- Lever that turns a drone's foam elevon when a pushrod pulls or pushes it.
- Datum: the hinge line on the elevon's upper face; x aft, y up.
- Pushrod: a fork with a 1.6 pin and a 2.2 gap. The servo's arm is 18 long, and the elevon must copy its angle.
- Elevon: the top falls 5 degrees towards the rear. The underside is at y = -11.2 for x = 8 and -9.5 for x = 26. The front face slopes back 34 degrees from the hinge.
- A 6 mm carbon tube runs along the elevon at (11, -4.3) and spreads the torque.
- Travel: 25 degrees each way.
- Load with the servo stalled: 49 N at the pin in mid-travel, 54 N along the rod at 25 degrees.
- Wet, -20 to 40 C. Two per aircraft, 400 a year.

To copy the servo's angle, the pin must sit 18 mm straight above the hinge, the same radius as the servo's arm. The rest is a flat lever, so I rout it from phenolic laminate: stiff, little affected by wet, and good to glue. At 2 mm it runs in the fork with 0.2 mm to spare.

Foam can't take 49 N from a small plate. The foot therefore goes round the carbon tube with a 6.1 mm hole and is glued there, and the tube passes the torque along the elevon. The foot is 20 mm long and 8.7 mm deep, which leaves foam beneath it.

Where the lever enters the elevon it is 16 mm wide: 49 N × 16.5 mm gives about 9 MPa, and about 13 MPa at the end of travel, where the rod pulls at a slant. The pin bears at 54 / (1.6 × 2) = 17 MPa, with 2.5 mm of laminate around its hole. All are low for this material. The inner corner at the elevon's surface is rounded to 3 mm.

The model, in OpenSCAD:

```openscad
// Horn.

$fn = 96;

TOP_SLOPE = 5;  // of the elevon's upper face
LINK_R = 18;
HORN_T = 2;
HORN_FOOT = [6, 26];
HORN_FLOOR = -8.7;
TORQUE_D = 6;
TORQUE_P = 11;
TORQUE_Z = -4.3;
PIN_D = 1.6;

eps = 0.01;

// Height of the elevon's upper face over the hinge, p behind it
function rear_height(p) = -p * tan(TOP_SLOPE);

// Arc of radius r that rounds the corner p between its neighbours a and b
function fillet(a, p, b, r, steps = 24) =
    let (
        u = (a - p) / norm(a - p),
        v = (b - p) / norm(b - p),
        half = acos(u * v) / 2,
        centre = p + (u + v) / norm(u + v) * r / sin(half),
        from = p + u * r / tan(half) - centre,
        start = atan2(from[1], from[0]),
        sweep = -sign(cross(u, v)) * (180 - 2 * half)
    )
    [for (i = [0:steps])
        let (angle = start + sweep * i / steps)
        centre + r * [cos(angle), sin(angle)]];

front = HORN_FOOT[0];
rear = HORN_FOOT[1];

module outline() {
    toe = [front, HORN_FLOOR + 2];
    heel = [rear, rear_height(rear)];
    top_rear = [2, LINK_R + 5];
    top_front = [-5, LINK_R + 1];
    neck = [front, 1.5];

    polygon(concat(
        [toe, [front + 2, HORN_FLOOR], [rear, HORN_FLOOR], heel],
        fillet(heel, top_rear, top_front, 3),
        fillet(top_rear, top_front, neck, 3),
        fillet(top_front, neck, toe, 3)
    ));
}

module horn() {
    difference() {
        linear_extrude(HORN_T)
            outline();
        translate([0, LINK_R, -eps])
            cylinder(r = PIN_D / 2 + 0.025, h = HORN_T + 2 * eps);
        translate([TORQUE_P, TORQUE_Z, -eps])
            cylinder(d = TORQUE_D + 0.1, h = HORN_T + 2 * eps);
    }
}

horn();
```
